The bath of a laboratory chiller is emptied at the front through this part, 1,500 of which are needed a year. It leads from a hose inside the case to a threaded outlet.

Distances count forward from the front wall's outer face, along the outlet's axis.
- Wall: 1 mm stainless 304 with a 12.2 mm hole; it carries this part
- Behind the wall: hose of 12 mm bore with a 7 mm wide clamp
- Plastic cover: outer face at 30 mm; a rubber collar for a 16 mm round closes its hole and ends at 32.5 mm
- Outlet: M12x1 male, end at 49 mm; a cap covers the last 8 mm and seals on the end face with a flat rubber disc
- An overflow nozzle, 16 mm across, runs parallel 26 mm above
- Liquid: water or glycol, −20 to 100 °C; tank floor 91 mm above the axis, highest level 198 mm

Every section is round and on one axis, so it is turned from bar in one piece. Stainless 304 bears the liquid and welds to the wall of the same steel; it is passivated.

A 12 mm tail passes through the wall and reaches 23 mm behind it, enough for hose and clamp. It needs no barb: 0.2 m of liquid presses with only 0.02 bar. The 16 mm barrel seats on the wall's face, which sets the depth before welding. It runs to 38 mm, through the collar and 5.5 mm beyond.

The thread is 9 mm long, behind it a 2 mm relief of 10.4 mm diameter where the tool runs out. This is the thinnest place and decides the bore. At 7 mm the wall there is 1.7 mm; a 9 mm bore would leave 0.7 mm. The 7 mm bore also leaves a 1.8 mm wide land on the end face for the seal.

With the tank nearly empty, √(2 × 9.81 × 0.091) = 1.3 m/s through 38 mm² gives 3 l/min before losses.

The model, in CadQuery:

```python
"""Drain nozzle."""

import cadquery as cq

NOZZLE_D = 16
NOZZLE_L = 38
TAIL_L = 24
DRAIN_L = 49
DRAIN_THREAD = 12
DRAIN_BORE = 7
PIPE_D = 12
THREAD_L = 9
RELIEF_L = 2
RELIEF = 1.6
LEAD_IN = 0.7


def thread_end(part, d, end):
    """A male thread of 1 mm pitch with its relief and lead-in."""
    return (
        part.union(
            cq.Workplane("XY", origin=(0, 0, end - THREAD_L - RELIEF_L))
            .circle((d - RELIEF) / 2)
            .extrude(RELIEF_L)
            .faces(">Z")
            .workplane()
            .circle(d / 2)
            .extrude(THREAD_L)
        )
        .faces(">Z")
        .edges()
        .chamfer(LEAD_IN)
    )


nozzle = (
    cq.Workplane("XY", origin=(0, 0, -TAIL_L))
    .circle(PIPE_D / 2)
    .extrude(TAIL_L)
    .faces(">Z")
    .workplane()
    .circle(NOZZLE_D / 2)
    .extrude(NOZZLE_L)
)
nozzle = thread_end(nozzle, DRAIN_THREAD, DRAIN_L)
nozzle = nozzle.faces("<Z").edges().chamfer(LEAD_IN)
nozzle = nozzle.faces(">Z").workplane().hole(DRAIN_BORE)

result = nozzle
```
